At the far end of a ball screw slide, this housing holds the screw's floating bearing and takes the blow if the carriage overruns. Measure x inward from the base's end, y from the centre line, z from the bed.

- Bearing: 26 mm outside, x 7 to 15, axis z 31; it must slide endways.
- Base: seats at z 20, y ±25.5 to ±42.5, with M5 threads at x 6.5 and 19.5, y ±30, and 4 mm pin holes at x 13, y ±30. Between the seats, the floor is at z 6.
- Two stop buffers with M5 studs: seated at x 26, y ±36.5, z 39.5; 3.6 kN together.
- Ball nut, y ±24, z 11 to 51: an overrun brings it to x 21.8.
- Strip clamp: M3 at x 5, y ±19, on a face at z 51.5.
- Side covers: keep inside y ±44.8 and, above z 48.5, inside y ±36.

The housing is slid on along the screw. 400 a year.

The buffers need a face at x 26, but the nut needs room to x 21.8. So the housing has two ears 26 mm long, and its middle is cut back 10 mm to x 16. That clears the nut by 5.8 mm and leaves 16 mm of length for the 8 mm bearing. The 26 mm bore goes right through, so the bearing can float.

It is milled from 6061-T6 bar; the bore and the feet are machined on one solid piece.

The buffers push 19.5 mm above the seats: 3.6 kN × 19.5 mm = 70 N m. Tipping about the outer end, this puts about 1.6 kN in each of the two inner M5 screws. The ears are 26 mm tall and the screws pass through them from above.

The housing arrives sideways along the screw, so pins cannot stand in the base beforehand. Each pin hole is 4 mm for the lowest 7 mm and 4.5 mm above, and the pin is driven down through it.

The model, in build123d:

```python
"""Support housing. Here x runs outward from the middle of its 26 mm length, so the base's end is at x = 13; y and z are measured as on the base."""

import math
from build123d import *

AXIS_Z = 31
PITCH = {2: 0.4, 3: 0.5, 4: 0.7, 5: 0.8, 6: 1}
CLEAR = {2: 2.4, 3: 3.4, 4: 4.5, 5: 5.5}
RUN_OUT = 2  # pitches of drilled hole under a blind thread
LEAD_IN = 0.5
PIN_D = 4
PIN_DEEP = 6
BODY_H = 51.5
SEAT_Z = 20
END_D = 10
SUPPORT_BEARING = (END_D, 26, 8, 15.1)
SUPPORT_L = 26
HOUSING_W = 50
HOUSING_LOW = 12
EAR_W = 88
EAR_TOP = 46
FOOT_PITCH = 13
FOOT_Y = 30
DRIFT_D = 4.5
EAR_HOLE_Y = 36.5
EAR_HOLE_Z = (26, 39.5)
EAR_THREAD = 12
NUT_ROOM = 10  # the support housing is set back for the nut's flange and screws
CLAMP_W = 10
CLAMP_HOLE_Y = 19
CLAMP_THREAD = 8
DOWN = (Align.CENTER, Align.CENTER, Align.MAX)
AHEAD = (Align.MIN, Align.CENTER, Align.MIN)


def both(value):
    return (-value, value)


def grid(us, vs):
    return [(u, v) for u in us for v in vs]


FOOT_HOLES, FOOT_PINS = grid(both(FOOT_PITCH / 2), both(FOOT_Y)), grid([0], both(FOOT_Y))
BUFFER_HOLES = grid(both(EAR_HOLE_Y), EAR_HOLE_Z[1:])


def on_top(points, z, way=1):
    """Places (x, y) on a level face that looks up (1) or down (-1)."""
    return [Plane((x, y, z), x_dir=(1, 0, 0), z_dir=(0, 0, way)).location for x, y in points]


def on_end(points, x, way):
    """Places (y, z) on a face that looks along x. A part's own x then points up."""
    return [Plane((x, y, z), x_dir=(0, 0, 1), z_dir=(way, 0, 0)).location for y, z in points]


def hole(places, d, depth, lead_in=0):
    with Locations(*places):
        Cylinder(d / 2, depth, align=DOWN, mode=Mode.SUBTRACT)
        if lead_in:
            Cone(d / 2, d / 2 + lead_in, lead_in, align=DOWN, mode=Mode.SUBTRACT)


def tapped(places, size, depth):
    """A blind thread with its drilled run-out."""
    hole(places, size, depth)
    hole(places, size - PITCH[size], depth + RUN_OUT * PITCH[size])


def outline(corners, plane=Plane.XY):
    """A sketch through corners (u, v) or (u, v, radius), counter-clockwise."""
    with BuildSketch(plane) as sketch:
        Polygon(*[c[:2] for c in corners], align=None)
        for radius in sorted({c[2] for c in corners if len(c) > 2 and c[2]}):
            spots = [c[:2] for c in corners if c[2:] == (radius,)]
            fillet([v for v in sketch.vertices() if any(math.dist((v.X, v.Y), s) < 1e-6 for s in spots)], radius)
    return sketch.sketch


def mirrored(half):
    return half + [(-c[0], *c[1:]) for c in reversed(half)]


def housing(length, clamp_x):
    """A block with two ears that stand on the base's seats, and the strip clamp's threads.
    The pins are driven in from above once the housing is in place."""
    section = mirrored([(HOUSING_W / 2, HOUSING_LOW), (HOUSING_W / 2, SEAT_Z), (EAR_W / 2, SEAT_Z),
                        (EAR_W / 2, EAR_TOP), (HOUSING_W / 2, EAR_TOP), (HOUSING_W / 2, BODY_H)])
    extrude(outline(section, Plane.YZ), length / 2, both=True)
    hole(on_top(FOOT_HOLES, EAR_TOP), CLEAR[5], EAR_TOP - SEAT_Z)
    hole(on_top(FOOT_PINS, SEAT_Z, -1), PIN_D, PIN_DEEP + 1, LEAD_IN)
    hole(on_top(FOOT_PINS, EAR_TOP), DRIFT_D, EAR_TOP - SEAT_Z - PIN_DEEP - 1)
    tapped(on_top(grid([clamp_x], both(CLAMP_HOLE_Y)), BODY_H), 3, CLAMP_THREAD)


face = -SUPPORT_L / 2
with BuildPart() as support:
    housing(SUPPORT_L, -face - CLAMP_W / 2)
    with Locations((face, 0, HOUSING_LOW)):
        Box(NUT_ROOM, HOUSING_W, BODY_H, align=AHEAD, mode=Mode.SUBTRACT)
    hole(on_end([(0, AXIS_Z)], face + NUT_ROOM, -1), SUPPORT_BEARING[1], SUPPORT_L, LEAD_IN)
    tapped(on_end(BUFFER_HOLES, face, -1), 5, EAR_THREAD)

result = support.part
```
